The debris basket of a pool cleaner lets its water out through windows in its walls. This part covers the windows of the front wall and holds back the dirt.

- The wall is flat. Measured along it from its middle, the windows span −72 to −27, −22 to 22 and 27 to 72 mm. Measured up it from the floor datum, they span 98 to 170 and 176 to 238 mm.
- Inside, the wall is flat and free to 77 mm each side of the middle, and from 90 to 250 mm up.
- Water flows from inside the basket outward.
- Stop grains of 0.15 mm, and pass water with little loss.
- The owner hoses the basket out after each cycle; chlorine and salt.
- Needed: 60,000 a year.

Grains of 0.15 mm call for a weave of about 100 microns. Polyester cloth 0.3 mm thick stands chlorine and hosing, and is cut on a steel-rule die.

I cover all six windows with one sheet. Six small ones would each need placing and their own glued border, and the bars between the windows are only 5 and 6 mm wide.

The sheet goes on the inside of the wall, so that the flow presses it onto the bars and doesn't peel it off. It reaches 4 mm past the outermost windows on every side as a land for glue. That makes it 152 by 148 mm, which stays clear of the wall's corners. Its own corners are rounded by 2 mm, as a sharp one would be the first to lift.

The model, in build123d:

```python
"""Front mesh."""

from build123d import *

FLAP_HOLE = 6
SHEET_R = 2
MESH_T = 0.3
FRONT_WINDOWS = tuple((x, z) for x in ((-72, -27), (-22, 22), (27, 72)) for z in ((98, 170), (176, 238)))


def outline(points, radius=0, grow=0):
    with BuildSketch() as sketch:
        with BuildLine():
            Polyline(*points, close=True)
        make_face()
        if grow:
            offset(amount=grow, kind=Kind.INTERSECTION)
        if radius:
            fillet(sketch.vertices(), radius)
    return sketch.sketch


def corners(a, b):
    """The rectangle over the spans a and b."""
    return [(a[0], b[0]), (a[1], b[0]), (a[1], b[1]), (a[0], b[1])]


def front_mesh_outline():
    (left, _), (low, _) = FRONT_WINDOWS[0]
    (_, right), (_, high) = FRONT_WINDOWS[-1]
    return corners((left - 4, right + 4), (low - 4, high + 4))


points = front_mesh_outline()
thickness = MESH_T
holes = ()
d = FLAP_HOLE

with BuildPart() as part:
    with BuildSketch():
        add(outline(points, SHEET_R))
        for hole in holes:
            with Locations(hole):
                Circle(d / 2, mode=Mode.SUBTRACT)
    extrude(amount=thickness)

result = part.part
```
